Please design the running surface of a mecanum roller. A vehicle has 54, so we need 648 a year, and one mould is allowed.

Datum: the roller's axis and middle. The steel core is a barrel 180 long, 46 across in the middle and 34 at its ends. It has six grooves, 4 wide and 1.5 deep, at 10, 30 and 50 either side of the middle. Its bearing seats are open at both ends.

Nine rollers sit round a wheel at 45 degrees to the axle, with their axes 152 from it. Together they must roll as one circle of 380, without a gap at the handover. Beyond 78 from its middle, a roller turns in a slot 62 wide.

One roller takes 10 kN, and 14.5 on a floor sill, at up to 1.2 m/s on concrete. Drive force also pushes the tread along its core.

The circle fixes the shape: 2 x (190 - 152) = 76 mm across, with a crown radius of 347. Neighbours take over at 20 degrees of wheel turn, 347 x sin 45° x sin 20° = 84 mm from the middle. The crown is 176 long, and its R2 edges leave contact to about 87, so there is no gap.

I cast polyurethane of 95 Shore A hot onto the primed core. It fills the six grooves, which lock it against the push along the roller. It is 15 thick in the middle and 10 at the handover. From the rounded edge a flank slopes out to the core's end, which keeps load off the edge of the bond.

Casting alone won't hold the circle, so crown and flanks are turned afterwards, true to the bearing seats. The estimated mean pressure of 8.5 MPa at 10 kN is high and needs a rolling test.

CAD program (CadQuery, mm):

```python
"""Roller tread."""

import math
import cadquery as cq

WHEEL_R = 190
ROLLER_PITCH_R = 152
ROLLER_R = WHEEL_R - ROLLER_PITCH_R
CROWN_L, CROWN_R, TREAD_EDGE_R, TREAD_LAND = 176, 347, 2, 1
CORE_L = 180
CORE_D = 46
CORE_END_D = 34
KEY_GROOVES, KEY_GROOVE_W, KEY_GROOVE_DEPTH = (10, 30, 50), 4, 1.5  # from the core's middle, both ways: they lock the tread along the roller
TREAD_END_R = ROLLER_R - CROWN_R + math.sqrt(CROWN_R**2 - (CROWN_L / 2) ** 2)
CORE_CROWN_R = (CORE_L**2 + (CORE_D - CORE_END_D) ** 2) / (4 * (CORE_D - CORE_END_D))


def barrel(middle_r, end_r):
    """The half section of a crowned barrel as long as a core."""
    return (
        cq.Sketch()
        .arc((end_r, -CORE_L / 2), (middle_r, 0), (end_r, CORE_L / 2))
        .segment((0, CORE_L / 2))
        .segment((0, -CORE_L / 2))
        .close()
        .assemble()
    )


def tread_section():
    """The crown ends in a rounded edge, and a flank that slopes out to the core's end: the load stays off the edge of the bond."""
    foot = CORE_END_D / 2 + TREAD_LAND
    return (
        cq.Sketch()
        .arc((TREAD_END_R, -CROWN_L / 2), (ROLLER_R, 0), (TREAD_END_R, CROWN_L / 2))
        .segment((foot, CORE_L / 2))
        .segment((0, CORE_L / 2))
        .segment((0, -CORE_L / 2))
        .segment((foot, -CORE_L / 2))
        .close()
        .assemble()
        .vertices(">X")
        .fillet(TREAD_EDGE_R)
        .reset()
    )


def core_diameter(z):
    return CORE_D - 2 * (CORE_CROWN_R - math.sqrt(CORE_CROWN_R**2 - z**2))


def groove_diameter(z):
    return round(core_diameter(z) - 2 * KEY_GROOVE_DEPTH, 1)


def core_section():
    """The face that core and tread share: a barrel with its key grooves."""
    return (
        barrel(CORE_D / 2, CORE_END_D / 2)
        .push([((groove_diameter(z) + CORE_D) / 2, s * z) for z in KEY_GROOVES for s in (-1, 1)])
        .rect(CORE_D, KEY_GROOVE_W, mode="s")
        .reset()
    )


core = cq.Workplane("XZ").placeSketch(core_section()).revolve(360, (0, 0, 0), (0, 1, 0))
tread = (
    cq.Workplane("XZ")
    .placeSketch(tread_section())
    .revolve(360, (0, 0, 0), (0, 1, 0))
    .cut(core)
)

result = tread
```
